This conductor takes 1600 A from a flat link inside a switchgear frame to the customer's busbar behind it. The same part must serve left and right, top and bottom: four to a unit, 2000 a year.

Datum is the axis of an upright insulating beam, 28 wide and 40 deep, at the conductor's mid-height. The part bolts to the beam's outer side with two M10, 25 above and below the datum. The link's rear face is 62 in front of the datum. Its two M12 bolts are 68 to the outer side, 20 above and below.

The customer's end is a standard bar end 100 wide, standing upright and finishing 158 behind the datum. It has four 13.5 holes, 20 and 60 from the end, 50 across. A neighbour runs parallel 125 away, and 100 kA may flow in both.

Link and busbar faces stand square to each other, so an L of flat bar joins them with one bend. I use 100 x 12 ETP copper. It carries 1600 / 1200 = 1.3 A/mm², and 1.8 across a pair of 13.5 holes.

The bar is bent on the flat with an inside radius equal to its thickness, then drilled and silvered for the joints. The foot runs out to 91, which leaves 23 beyond the bolt centres. All holes lie symmetrically about mid-height, so turning the part over makes the other hand.

At 100 kA the neighbour pushes with 2 x 10⁻⁷ x 100 000² / 0.125 = 16 kN/m. About the beam bolts, 158 from the end, that is 200 N m. On the 78 mm left beside the 11 mm holes it gives 107 MPa, which half-hard bar bears.

The part in build123d (millimetres):

```python
"""Outer terminal."""

import math
from build123d import *

SIDES = (-1, 1)
CLEAR = {3: 3.4, 4: 4.5, 5: 5.5, 6: 6.6, 8: 9, 10: 11, 12: 13.5}  # clearance holes
BAR_W, BAR_T, BAR_R, BAR_HOLES = 100, 12, 12, 25  # 1200 mm2, like the links
LINK_Y = 485
LINK_DEEP = 125
LINK_HOLES = (30, 20)
BEAM_Y = 672
BEAM = (28, 40)
TERMINAL_END = 830
OUTER_LAP = 68


def polar(origin, radius, angle):
    return origin[0] + radius * math.cos(math.radians(angle)), origin[1] + radius * math.sin(math.radians(angle))


def heading(a, b):
    return math.degrees(math.atan2(b[1] - a[1], b[0] - a[0]))


O = (0, 0)


def outline(*corners):
    """A polygon; a third number rounds that corner."""
    stations = []
    for k, corner in enumerate(corners):
        here = Vector(*corner[:2])
        if len(corner) == 2:
            stations.append([here])
            continue
        a, b = ((Vector(*corners[n % len(corners)][:2]) - here).normalized() for n in (k - 1, k + 1))
        half, r = math.radians(a.get_angle(b)) / 2, corner[2]
        stations.append([here + a * (r / math.tan(half)), here + (a + b).normalized() * (r / math.sin(half) - r), here + b * (r / math.tan(half))])
    edges = []
    for this, following in zip(stations, stations[1:] + stations[:1]):
        if len(this) == 3:
            edges.append(Edge.make_three_point_arc(*this))
        if (this[-1] - following[0]).length > 1e-6:
            edges.append(Edge.make_line(this[-1], following[0]))
    face = Face(Wire(edges))
    return face if face.normal_at().Z > 0 else outline(*corners[::-1])


def disc(d, at=O):
    return Face(Wire.make_circle(d / 2, Plane((*at, 0))))


def bent(t, r, *path):
    """The section of sheet t thick along a middle line, with inside radius r."""
    ways = [heading(a, b) for a, b in zip(path, path[1:])]
    skins = []
    for side in SIDES:
        skin = [polar(path[0], side * t / 2, ways[0] + 90)]
        for corner, before, after in zip(path[1:], ways, ways[1:]):
            turn = (after - before + 180) % 360 - 180
            skin.append((*polar(corner, side * t / 2 / math.cos(math.radians(turn / 2)), before + turn / 2 + 90), r if turn * side > 0 else r + t))
        skins.append(skin + [polar(path[-1], side * t / 2, ways[-1] + 90)])
    return outline(*skins[0], *skins[1][::-1])


def pad(across, start, end, *sketches, taper=0, mode=Mode.ADD):
    """Extrudes sketches from start to end; with a taper they narrow toward the end."""
    plane, sense = {"x": (Plane.YZ, 1), "y": (Plane.XZ, -1), "z": (Plane.XY, 1)}[across]
    plane, amount = plane.offset(sense * start), sense * (end - start)
    if not taper:
        return extrude([plane * s for s in sketches], amount, dir=plane.z_dir, mode=mode)
    drafted = [extrude(s, abs(amount), taper=taper, mode=Mode.PRIVATE) for s in sketches]
    return add([plane * (s if amount > 0 else s.mirror(Plane.XY)) for s in drafted], mode=mode)


def cut(across, start, end, *sketches, taper=0):
    pad(across, start, end, *sketches, taper=taper, mode=Mode.SUBTRACT)


def drill(across, start, end, d, *centres):
    cut(across, start, end, *[disc(d, at) for at in centres])


lap = OUTER_LAP
joggle = False

foot, palm, end = LINK_Y + LINK_DEEP + BAR_T / 2 - BEAM_Y, (BEAM[0] + BAR_T) / 2, TERMINAL_END - BEAM_Y
tail = [(palm, 38), (0, 71), (0, end)] if joggle else [(palm, end)]
with BuildPart() as terminal:
    pad("z", -BAR_W / 2, BAR_W / 2, bent(BAR_T, BAR_R, (lap + math.copysign(23, lap), foot), (palm, foot), *tail))
    drill("y", foot - BAR_T, foot + BAR_T, CLEAR[12], *[(lap, s * LINK_HOLES[1]) for s in SIDES])
    drill("x", 0, palm + BAR_T, CLEAR[10], *[(0, s * BAR_HOLES) for s in SIDES])
    drill("x", -BAR_T, palm + BAR_T, CLEAR[12], *[(end - y, s * BAR_HOLES) for y in (20, 60) for s in SIDES])  # bar end 100

result = terminal.part
```
